Endless track for the left side of a pool robot that drives on floors and up wet walls. It links a driven front wheel to a rear wheel.

From the front axle, y rearward and z up; x from the robot's centre plane; mm.

- Front wheel: 37 teeth, 62.2 tip radius. Rear wheel: 20 teeth, 32.8 tip radius, axle at y 331.07, z −29.36.
- Wheel teeth: 5 deep, 3 wide at the tip and 3.5 at the root, pitched for a belt of 10.85 pitch whose pitch line runs 1.7 outside the tips. They span x 164 to 195.5. Beside them, at x 161.5 to 164, the front wheel has a flange of 62.4 radius that keeps the track from running inward.
- No tensioner; fitted by hand over the wheels.
- Chassis wall at x 160, chassis overhang 79.7 above the front axle. Ribs under it, out to x 172, end at z 66 at y 81 and slope to z 31 at y 276. A side cover inside the loop starts at x 197 and its face reaches x 204.4.
- Working pull about 10 N; the motor can apply 108 N at its peak.
- Chlorinated water, sun, rough plaster.
- 30,000 a year.

EPDM stands chlorine and sun and grips wet plaster. It is pressed as an endless loop, because a joint would be the first place to tear.

The way round the wheels is 90 pitches, 976.5 mm. The loop is moulded 0.8% short, and fitting it pulls the 5.6 × 37 mm belt with about 8 N: 0.008 × 5 N/mm² × 207 mm². That replaces a tensioner. At the motor's full 108 N the belt would stretch by about 10%, which I accept, since grip in water should give way first.

The inner teeth are 4.5 mm high and taper from 5.7 to 3.4 mm, so they enter the wheels' gaps freely. Outside, every second pitch has a cross rib 3 mm high with a thin fin that stands 5.5 mm over the belt and bends into rough surfaces. The fins reach x 205.5, beyond the side cover, so rubber touches a side wall first.

The part in build123d (millimetres):

```python
"""Left track. The program's x, y and z are the brief's y, z and x; the front axle lies at x -151, y 73.3."""

import math
from functools import cache
from build123d import *

DRAFT = 1
PITCH = 10.85  # of the teeth inside the track
FRONT_TEETH, REAR_TEETH, TRACK_TEETH = 37, 20, 90
LINING, BACK, COG, LUG, FIN = 1.7, 3.9, 4.5, 3, 5.5  # belt inside and outside its pitch line, teeth inside, cross ribs and their fins
BELT_X, COG_X, LUG_X, FIN_X = (163, 200), (164.5, 196), (163, 201), (168, 205.7)
FRONT_R, REAR_R = (PITCH * n / (2 * math.pi) for n in (FRONT_TEETH, REAR_TEETH))
RUN = 331.07  # straight run that closes the loop on whole teeth
TRACK_STRETCH = 0.008  # the track is moulded this much short, which tensions it with about 8 N
SLOPE = 2 * math.atan((FRONT_R - REAR_R) / RUN)  # of the upper run
FRONT = (-151, FRONT_R + BACK + FIN)
REAR = (FRONT[0] + RUN, REAR_R + BACK + FIN)


def lean(height, draft=DRAFT):
    return abs(height) * math.tan(math.radians(draft))


def polar(r, angle, at=(0, 0)):
    return at[0] + r * math.cos(math.radians(angle)), at[1] + r * math.sin(math.radians(angle))


def bearing(a, b):
    """Direction from a to b, in degrees."""
    return math.degrees(math.atan2(b[1] - a[1], b[0] - a[0]))


def oblong(width, length, r=0, at=(0, 0)):
    return [(at[0] + i * width / 2, at[1] + j * length / 2, r) for i, j in ((-1, -1), (1, -1), (1, 1), (-1, 1))]


def span(x0, x1, y0, y1, r=0):
    return oblong(abs(x1 - x0), abs(y1 - y0), r, ((x0 + x1) / 2, (y0 + y1) / 2))


def outline(corners, z=0, inset=0):
    """A closed outline through corners (x, y, radius), listed anticlockwise, moved inward by inset."""
    points, turns = [Vector(*c[:2], z) for c in corners], []
    for k, corner in enumerate(corners):
        a, b = (points[k] - points[k - 1]).normalized(), (points[(k + 1) % len(points)] - points[k]).normalized()
        way, inward = math.copysign(1, a.cross(b).Z), Vector(0, 0, 1).cross(a + b) / (1 + a.dot(b))
        tip = points[k] + inward * inset
        if len(corner) > 2 and corner[2]:
            r = max(corner[2] - way * inset, 0.2)
            reach, centre = r * abs(a.cross(b).Z) / (1 + a.dot(b)), tip + inward * (way * r)
            turns.append((tip - a * reach, centre + (tip - centre).normalized() * r, tip + b * reach))
        else:
            turns.append((tip,))
    edges = []
    for before, turn in zip(turns[-1:] + turns, turns):
        edges += [Edge.make_line(before[-1], turn[0]), *([Edge.make_three_point_arc(*turn)] if len(turn) > 1 else [])]
    return Wire(edges)


def prism(corners, z0, z1, draft=DRAFT, inset=0):
    """An outline at z0, drawn to z1, narrowing by its draft."""
    if not draft:
        return Solid.extrude(Face(outline(corners, z0, inset)), (0, 0, z1 - z0))
    return Solid.make_loft([outline(corners, z0, inset), outline(corners, z1, inset + lean(z1 - z0, draft))], ruled=True)


def across(corners, x0, x1, draft=0, inset=0):
    """A side outline (y, z), drawn along x."""
    return Plane.YZ * prism(corners, x0, x1, draft, inset)


def teardrop(a, ra, b, rb, z=0):
    """The outline of a belt round two circles."""
    way, spread = bearing(a, b), math.degrees(math.acos((ra - rb) / math.dist(a, b)))
    p = [(*polar(r, way + turn, c), z) for c, r, turn in ((a, ra, spread), (a, ra, 180), (a, ra, -spread), (b, rb, -spread), (b, rb, 0), (b, rb, spread))]
    return Wire([Edge.make_three_point_arc(*p[:3]), Edge.make_line(p[2], p[3]), Edge.make_three_point_arc(*p[3:]), Edge.make_line(p[5], p[0])])


def on_track(s):
    """The place s along the track's pitch line, from under the front axle rearward; its y points out of the loop."""
    rear_wrap = REAR_R * (math.pi - SLOPE)
    if s < RUN:
        at, out = (FRONT[0] + s, FRONT[1] - FRONT_R), -90
    elif s < RUN + rear_wrap:
        at = polar(REAR_R, out := math.degrees((s - RUN) / REAR_R) - 90, REAR)
    elif s < 2 * RUN + rear_wrap:
        out = 90 - math.degrees(SLOPE)
        at = polar(s - RUN - rear_wrap, out + 90, polar(REAR_R, out, REAR))
    else:
        at = polar(FRONT_R, out := 90 + math.degrees((s - 2 * RUN - rear_wrap) / FRONT_R - SLOPE), FRONT)
    return Pos(*at) * Rot(0, 0, out - 90)


def loop(offset, z):
    return teardrop(FRONT, FRONT_R + offset, REAR, REAR_R + offset, z)


@cache
def make_left_track():
    """Drawn as it is moulded, shorter than the way round its wheels."""
    with BuildPart() as track:
        extrude(Face(loop(BACK, BELT_X[0]), [loop(-LINING, BELT_X[0])]), BELT_X[1] - BELT_X[0], dir=(0, 0, 1))
        tooth = prism([(-1.7, -LINING - COG), (1.7, -LINING - COG), (3, -LINING + 0.5), (-3, -LINING + 0.5)], *COG_X, 0)
        rib = prism([(-4.4, BACK - 0.8), (4.4, BACK - 0.8), (2.6, BACK + LUG), (-2.6, BACK + LUG)], *LUG_X, 0)
        fin = across(span(BACK - 0.9, BACK + FIN, *FIN_X, 1.5), -0.8, 0.8)
        add([on_track(k * PITCH) * tooth for k in range(TRACK_TEETH)])
        add([on_track(k * PITCH) * (rib + fin) for k in range(0, TRACK_TEETH, 2)])
        scale(by=1 - TRACK_STRETCH, about=((FRONT[0] - FRONT_R + REAR[0] + REAR_R) / 2, 0, sum(BELT_X) / 2))
    return track.part


result = make_left_track()
```
